Body of one brush roller, 80,000 a year. It carries the brushes and turns them. z runs along its axis, outward from the robot's middle.

- Five brush sleeves, 20 mm long, start at z = 3, 23, 43, 63 and 106; a foam sleeve fills 83 to 106. All have 47 mm bores and stretch on. The brush sleeves are 3 mm thick, with three keyways, and open along one line, where two 2.8 mm holes, 5 and 15 mm from their start, close the lap. Owners change them by hand.
- Inner end: a cap with a 44.4 mm spigot and two opposite hooks, 6 mm wide, that catch at z = 11.5, radius 22.7. Outside each hook a slot through the cap, 7.3 mm wide, leaves about 0.4 mm open within the tube's bore, to let air out.
- Outer end: a bush with a 21.4 mm bore, z = 128.3 to 136.5.
- A six-lobed drive stub, radius 6.4 to 8.1, reaches in to z = 125 with up to 2.8 N·m. A 7.94 mm axle passes through.

It works under water and must hold no air at any tilt.

At 80,000 a year this is one moulding that does every job, in ABS. The tube is 48 mm outside, so the 47 mm sleeves grip it. Three 1 mm keys drive the brushes, and ten mushroom buttons, 3 mm at the neck and 4.6 at the head, close their laps. The mould's halves split along the tube to free the buttons.

A core is drawn from each end, so the wall grows from 1.7 mm at the open end to 2.9 at the flange. Two windows take the cap's hooks.

The 21 mm journal runs in the bush with 0.2 mm of play a side. Its splined socket is 13 mm deep. At 2.8 N·m each lobe carries 2.8 / (6 x 0.00725) = 64 N on about 20 mm², some 3 MPa. Eight 5 mm holes in the end wall reach almost to the tube's inside, so air escapes when the roller stands with its outer end up. With the inner end up it leaves by the cap's two slots, since the first brush sleeve covers the windows.

The model, in build123d:

```python
"""Roller tube."""

import math
from functools import cache
from build123d import *

THIN = 2.0
DRAFT = math.tan(math.radians(1))
RIB_FILLET = 0.9
GAP = 0.3  # play between the cap's hooks and the edge they catch on
PLATE_X = 129.5
TUBE_D = 48
DISC_D = 53
DISC_X = 3
RING_L = 20
BAND_L = 23
FINS = 16
BAND_X = DISC_X + 4 * RING_L
RING_X = [DISC_X + k * RING_L for k in range(4)] + [BAND_X + BAND_L]
TUBE_X = RING_X[-1] + RING_L
STUD_TURN = 180 / FINS
BUTTON_D = 3
BUTTON_Z = (5, 15)
FLOOD_R, FLOOD_D, FLOOD_HOLES = 18.3, 5, 8
JOURNAL_D = 21
JOURNAL_X = PLATE_X + 7.5
SPLINE_X = TUBE_X - 2
HOOK_W = 6
HOOK_Z = 11.5
AXLE_BORE = 8.2
O = Vector(0, 0, 0)
X = Vector(1, 0, 0)
Z = Vector(0, 0, 1)
FRONT = Plane.XZ
CUT = Mode.SUBTRACT


def outline(corners, grow=0.0, height=0.0):
    """A closed outline through corners (u, v) or (u, v, radius), grown outward."""
    points = [Vector(c[0], c[1], height) for c in corners]
    hand = math.copysign(1, sum(p.cross(q).Z for p, q in zip(points, points[1:] + points[:1])))
    bends = []
    for corner, before, here, after in zip(corners, points[-1:] + points[:-1], points, points[1:] + points[:1]):
        a, b = (here - before).normalized(), (after - here).normalized()
        here += (a + b).cross(Z) * (hand * grow / (1 + a.dot(b)))
        angle = math.atan2(a.cross(b).Z, a.dot(b))
        radius = max(corner[2] + grow * math.copysign(1, angle * hand), 0.3) if len(corner) > 2 and corner[2] else 0
        leg = radius * math.tan(abs(angle) / 2)
        bends.append((here - a * leg, a, here + b * leg, radius))
    edges = []
    for (start, way, end, radius), following in zip(bends, bends[1:] + bends[:1]):
        if radius:
            edges.append(Edge.make_tangent_arc(start, way, end))
        edges.append(Edge.make_line(end, following[0]))
    return Wire(edges)


def oblong(u0, u1, v0, v1, radius=0.0):
    return [(u0, v0, radius), (u1, v0, radius), (u1, v1, radius), (u0, v1, radius)]


def stepped(corners, levels, plane=Plane.XY):
    """An outline carried through levels (height, growth): drafts, bevels and steps."""
    return Solid.make_loft([plane * outline(corners, grow, height) for height, grow in levels], ruled=True)


def drafted(corners, start, end, plane=Plane.XY, draft=DRAFT, grow=0.0):
    """An extrusion that narrows from start to end."""
    if not draft:
        return Solid.extrude(plane * Face(outline(corners, grow, start)), plane.z_dir * (end - start))
    return stepped(corners, [(start, grow), (end, grow - draft * abs(end - start))], plane)


def slab(corners, start, end, plane=Plane.XY, grow=0.0):
    return drafted(corners, start, end, plane, 0, grow)


def turned(profile, at=O, way=Z):
    """A profile of (radius, height) revolved about way."""
    face = Face(Wire.make_polygon([(r, 0, h) for r, h in profile]))
    return Plane(at, z_dir=way) * Solid.revolve(face, 360, Axis.Z)


def rod(d, start, end, at=O, way=Z, draft=0.0):
    """A round pin or hole, d across at its end and wider toward its start."""
    return turned([(0, start), (d / 2 + draft * abs(end - start), start), (d / 2, end), (0, end)], at, way)


def inside_corners(part, axis, *levels):
    """The edges where walls stand on the floors at those levels."""
    def walled(edge, up):
        return any(part.is_inside(edge @ 0.4 + up * 0.03 + (edge % 0.4).cross(up) * side) for side in (-0.1, 0.1))
    floors = [face for level in levels for face in part.faces().filter_by(axis).filter_by_position(axis, level - 0.01, level + 0.01)]
    return ShapeList(edge for floor in floors for edge in floor.edges() if walled(edge, floor.normal_at()))


def polar(radius, degrees):
    return radius * math.cos(math.radians(degrees)), radius * math.sin(math.radians(degrees))


def both_ends(*shapes):
    return [*shapes, *(s.rotate(Axis.Z, 180) for s in shapes)]


def spline_outline():
    return [(*polar(r, 60 * k + a), 0.5) for k in range(6) for r, a in ((6.4, -19), (8.1, -11), (8.1, 11), (6.4, 19))]


def tube_keys(start, end, grow=0.0):
    key = [(TUBE_D / 2 - 1, -2), (TUBE_D / 2 + 1, -1.2), (TUBE_D / 2 + 1, 1.2), (TUBE_D / 2 - 1, 2)]
    return [slab(key, start, end, grow=grow).rotate(Axis.Z, 90 * k) for k in (1, 2, 3)]


def hook_windows(grow=0.0):
    return both_ends(drafted(oblong(-HOOK_W / 2 - 0.3, HOOK_W / 2 + 0.3, HOOK_Z - GAP, HOOK_Z + 3.6), TUBE_D / 2 - 4, TUBE_D / 2 + 2, FRONT, -DRAFT, grow))


@cache
def make_roller_tube():
    r = TUBE_D / 2
    with BuildPart() as tube:
        with BuildSketch(Plane.XZ):
            Polygon((r - 0.6, DISC_X), (r, DISC_X + 0.6), (r, TUBE_X), (DISC_D / 2, TUBE_X + 0.4), (DISC_D / 2, TUBE_X + THIN), (JOURNAL_D / 2 + 0.04, TUBE_X + THIN), (JOURNAL_D / 2 - 0.04, JOURNAL_X - 0.6),
                    (JOURNAL_D / 2 - 0.6, JOURNAL_X), (AXLE_BORE / 2, JOURNAL_X), (AXLE_BORE / 2, SPLINE_X - THIN), (JOURNAL_D / 2 - 0.2, SPLINE_X - THIN), (JOURNAL_D / 2, TUBE_X - 0.5),
                    (r - 2.9, TUBE_X - 0.5), (r - 1.7, DISC_X), align=None)
        revolve(axis=Axis.Z)
        fillet(inside_corners(tube.part, Axis.Z, TUBE_X - 0.5, TUBE_X + THIN), RIB_FILLET)
        add(tube_keys(DISC_X + 1, TUBE_X + 1))
        add(hook_windows(), mode=CUT)
        add([turned([(0, r - 0.5), (BUTTON_D / 2, r - 0.5), (BUTTON_D / 2, DISC_D / 2), (BUTTON_D / 2 + 0.8, DISC_D / 2), (BUTTON_D / 2 + 0.8, DISC_D / 2 + 0.6), (1, DISC_D / 2 + 2), (0, DISC_D / 2 + 2)], (0, 0, x + z), X)
             for x in RING_X for z in BUTTON_Z])
        add(drafted(spline_outline(), JOURNAL_X, SPLINE_X, draft=0.01, grow=0.25).rotate(Axis.Z, -STUD_TURN), mode=CUT)
        with PolarLocations(FLOOD_R, FLOOD_HOLES):  # they reach almost to the wall, so that air leaves when this end is up
            add(rod(FLOOD_D, TUBE_X - 1, TUBE_X + 3), mode=CUT)
    return tube.part


result = make_roller_tube()
```
